This wall closes one end of an ion pump's vacuum box and carries the high-voltage feedthrough, the pumping element and the magnet yoke. All positions are from the centre of the box's open end.

- Box: 2 mm sheet, 60 x 46 mm inside, inside corner radius 2 mm.
- Feedthrough, on centre: a nose 14 mm across and 6 mm long behind a 17 mm shoulder. The shoulder rests on the wall's outer face.
- Element: two channel brackets, 34 mm wide inside, with their backs 54 mm apart across the 60 mm direction and 2 mm radii in their bends. They must be held central.
- Yoke: a flat bridge plate, 44 mm wide, lies across the outer face.

The outer face sees 1 bar, with ultra-high vacuum inside. A 150 N knock on the connector, 74 mm out from that face, puts 11 N·m into the wall. A 200 N push on the yoke's far end, 114 mm away, puts in 23 N·m through the bridge. Bakes reach 300 °C. Make 1,000 a year.

Four neighbours meet on one plate, and the joints to the box and feedthrough must be leak-tight. I laser cut a blank from 6 mm 316L and mill its steps. The steps widen toward the outer face, so they are all cut from the vacuum side.

- The seat, 53.5 x 33.5 mm and 2 mm high, fits inside both brackets with 0.25 mm a side. Its 2 mm corners follow their bends.
- The pilot, 59.5 x 45.5 mm and 1 mm high, centres the wall in the box.
- The rim, 62 x 48 mm and 3 mm thick, covers only half of the box's 2 mm edge, so the corner weld fuses right through.
- The 14.3 mm hole takes the nose, whose end comes flush with the seat for welding from the vacuum side.

Air pressure gives about 0.41 x 0.1 x 46² / 3² = 10 MPa, even taking the rim's thickness throughout. The knock and the push on the yoke matter more and need a test.

The model, in FreeCAD:

```python
"""End wall. z = 0 is the pilot's inner face, 1 mm inside the box's open end, and z points out of the box."""

import FreeCAD as App
import Part
from FreeCAD import Vector

WELD_PLAY = 0.3
BODY_W = 50
BODY_H = 64
BODY_T = 2
BODY_BEND = 2
WALL_T, WALL_LAP, PILOT_H, PILOT_PLAY, SEAT_H = 4, 1, 1, 0.5, 2
ROOM_H, ROOM_W = BODY_H - 2 * BODY_T, BODY_W - 2 * BODY_T
PILOT = (ROOM_H - PILOT_PLAY, ROOM_W - PILOT_PLAY, BODY_BEND)
WALL = (ROOM_H + 2 * WALL_LAP, ROOM_W + 2 * WALL_LAP, BODY_BEND + WALL_LAP)
CELL_D = 17
CELL_L = 25
ROWS = 2
SHEET_T = 1.5
STRAP_Z = ROWS * CELL_D / 2 + SHEET_T
STANDOFF_L = 8
SHIELD_T = 0.5
CATHODE_GAP = 6.5
BRACKET_W = CELL_L + 2 * CATHODE_GAP
BRACKET_T = 2
BRACKET_BEND = 2
BRACKET_Z = STRAP_Z + STANDOFF_L + SHIELD_T + BRACKET_T
SEAT = (2 * (BRACKET_Z - BRACKET_T) - PILOT_PLAY, BRACKET_W - 2 * BRACKET_T - PILOT_PLAY, BRACKET_BEND)
NOSE_D = 14


def rounded_plate(length, width, radius, z, height):
    """A plate centred on the z axis, with its upright edges rounded."""
    plate = Part.makeBox(length, width, height, Vector(-length / 2, -width / 2, z))
    upright = [e for e in plate.Edges if abs(e.Vertexes[0].Z - e.Vertexes[1].Z) > height / 2]
    return plate.makeFillet(radius, upright)


def wall():
    """Its pilot enters the body, and its rim covers half the body's edge, so that the corner weld fuses right through."""
    pilot = rounded_plate(*PILOT, 0, PILOT_H)
    rim = rounded_plate(*WALL, PILOT_H, WALL_T - PILOT_H)
    return pilot.fuse(rim)


seat = rounded_plate(*SEAT, -SEAT_H, SEAT_H)  # both brackets fit over this seat
hole = Part.makeCylinder((NOSE_D + WELD_PLAY) / 2, SEAT_H + WALL_T + 2, Vector(0, 0, -SEAT_H - 1))

result = wall().fuse(seat).cut(hole).removeSplitter()
Part.show(result)
```
